Lead a robot vacuum's blower exhaust to the grille in its left wall, and not into the body. Millimetres from the robot's centre on the floor: x left, y rear, z up.

- Blower spout: 21 (y) × 18 (z), corners 2, centred at y 60.5, z 44.5, ending at x 133. The blower's round body reaches x 127.5. It stands in rubber and must be kept from twisting.
- A 3 mm foam liner goes behind the spout's end, flush with it.
- Outer wall: inner radius 159.93 about the robot's centre at z 29, leaning in 0.55° as it rises. Its slots span y 35 to 88 and z 33.4 to 63.6.
- A wheel housing fills x below 134 where y is below 44.
- Screw boss: (144, 29.5), top z 31.3, for a 2.2 screw.
- Keep within y 92 and z 29 to 72.
- Warm, filtered air, little pressure.
- 300,000 a year.

The duct is a shallow box, open toward the wall, so one core can fill it from that side. ABS with 1.5 mm walls is enough for warm, clean air at low pressure.

Its mouth is about 54 × 31 mm inside and frames every slot. The rim is cut to a radius of 159.65 at z 29 and leans in with the wall, which leaves a gap of about 0.3 mm to it. That gap is open: some 180 mm of rim × 0.28 mm is 50 mm², beside 880 mm² of slots, so about 5% of the air still leaks into the body, where none should go. To close the gap, the rim must be cut back 0.4 mm, to 159.25 at z 29, and a frame of soft foam, 1 mm thick and 3 mm wide, glued to the wall round the slots. The rim then squeezes the foam to about 0.7 mm. The back lies at x 128.5, 1 mm from the blower's body. With the wall and the liner added, the foam ends level with the spout at x 133. At the front the back steps out to x 135 and passes the wheel housing with 1 mm to spare.

The window for the spout is only 0.3 mm larger all round. The rubber can still move, but the blower can't turn.

One ear reaches forward over the boss. Its 2.5 mm slot is open at the inner end, so the mould can form it along the core's line, without a slide. The screw stands at the slot's closed end, so the duct can shift only 0.15 mm toward the blower and doesn't touch its body.

The model, in OpenSCAD:

```openscad
// Exhaust duct. Leads the blower's air to the grille, but for a small leak round the rim; its window keeps the blower from turning.

$fn = 96;
eps = 0.01;

DRAFT = 0.55;
LEAN = tan(DRAFT);
WALL = 2;
RIB_COVE = 0.6;
CLEAR_S = 2.5;
BODY_R = 162;
SEAM_Z = 29;
ROOF_Z = 75.5;
HOOD_X = [93, 134];
HOOD_Y = [-74.4, 44];
BLOWER = [100, 72.5];
VOLUTE_Z = [35, 54];
BLOWER_MOUTH = [33, -12, (VOLUTE_Z[0] + VOLUTE_Z[1]) / 2];
BLOWER_SPOUT = [21, 18];
EXHAUST_X = 128.5;
EXHAUST_Y = [33, 90];
EXHAUST_Z = [31.3, 65.7];
EXHAUST_WALL = 1.5;
EXHAUST_R = 3;
EXHAUST_SCREW = [144, 29.5];
STEP_X = 120;  // the step round the wheel housing leans from here

function span(middle, size) = [middle - size / 2, middle + size / 2];
function grown(ends, by) = [ends[0] - by, ends[1] + by];

// How far the draft has drawn the sides in at x.
function lean(x) = (BODY_R - x) * LEAN;

// A rectangle with one corner radius for its low side and one for its high side.
module rect(xs, ys, r = [0, 0]) {
    hull()
        for (i = [0, 1])
            if (r[i] > eps) {
                for (j = [0, 1])
                    translate([xs[i] + (1 - 2 * i) * r[i], ys[j] + (1 - 2 * j) * r[i]])
                        circle(r[i]);
            } else {
                translate([xs[i] - i * eps, ys[0]])
                    square([eps, ys[1] - ys[0]]);
            }
}

// Extrudes a sketch in y and z from a to b along X.
module along_x(a, b) {
    translate([a, 0, 0])
        rotate([90, 0, 90])
            linear_extrude(b - a)
                children();
}

// A thin section at x of a block that narrows from BODY_R inwards.
module slice(x, ys, zs, r = [0, 0], inset = 0) {
    by = lean(x) + inset;
    along_x(x, x + eps)
        rect(grown(ys, -by), grown(zs, -by), r);
}

module spout_outline(more = 0) {
    r = 2 + more;
    rect(span(BLOWER[1] + BLOWER_MOUTH[1], BLOWER_SPOUT[0] + 2 * more),
         span(BLOWER_MOUTH[2], BLOWER_SPOUT[1] + 2 * more), [r, r]);
}

// Steps back round the wheel housing, with a cove in the corner.
module housing_step() {
    x = HOOD_X[1] + 1;
    y = HOOD_Y[1] + 1;
    linear_extrude(80)
        offset(r = RIB_COVE) offset(delta = -RIB_COVE)
            polygon([[STEP_X, 0], [x, 0], [x, y - (x - STEP_X) * LEAN], [STEP_X, y]]);
}

// Air space from its coved end out through the rim; beside the step its low corners are coves too.
module air_space(end, y, beside_step = false) {
    ys = [y, EXHAUST_Y[1] - EXHAUST_WALL];
    zs = grown(EXHAUST_Z, -EXHAUST_WALL);

    module section(x, inset) {
        r = EXHAUST_R - EXHAUST_WALL - lean(x);
        slice(x, ys, zs, [(beside_step ? RIB_COVE : r) - inset, r - inset], inset);
    }

    hull() {
        for (t = [0 : 7.5 : 90])
            section(end + RIB_COVE * (1 - sin(t)), RIB_COVE * (1 - cos(t)));
        section(BODY_R, beside_step ? eps : 0);
    }
}

module exhaust_outside() {
    x = EXHAUST_SCREW[0];
    y = EXHAUST_SCREW[1];
    z = EXHAUST_Z[0];
    difference() {
        union() {
            hull()
                for (at = [EXHAUST_X, BODY_R]) {
                    r = EXHAUST_R - lean(at);
                    slice(at, EXHAUST_Y, EXHAUST_Z, [r, r]);
                }
            // screw tab
            hull()
                for (at = [HOOD_X[1], BODY_R])
                    slice(at, [y - 3.7, EXHAUST_Y[0] + 3],
                          grown([z + 0.03, z + EXHAUST_WALL + 0.27], lean(x)));
        }
        housing_step();
    }
}

module body_inside() {
    r = BODY_R - WALL - 0.35;
    h = ROOF_Z - SEAM_Z;
    translate([0, 0, SEAM_Z])
        cylinder(h = h, r1 = r, r2 = r - h * LEAN, $fn = 720);
}

difference() {
    intersection() {
        exhaust_outside();
        body_inside();
    }

    // air space, behind the blower and behind the wheel housing
    air_space(EXHAUST_X + EXHAUST_WALL,
              HOOD_Y[1] + 1 + EXHAUST_WALL - (BODY_R - STEP_X) * LEAN, beside_step = true);
    air_space(HOOD_X[1] + 1 + EXHAUST_WALL, EXHAUST_Y[0] + EXHAUST_WALL);

    // window for the blower's spout
    along_x(120, EXHAUST_X + 2)
        spout_outline(0.3);

    // screw slot
    translate([0, 0, EXHAUST_Z[0] - 1])
        linear_extrude(4)
            hull()
                for (dx = [-10, 0])
                    translate([EXHAUST_SCREW[0] + dx, EXHAUST_SCREW[1]])
                        circle(d = CLEAR_S);
}
```
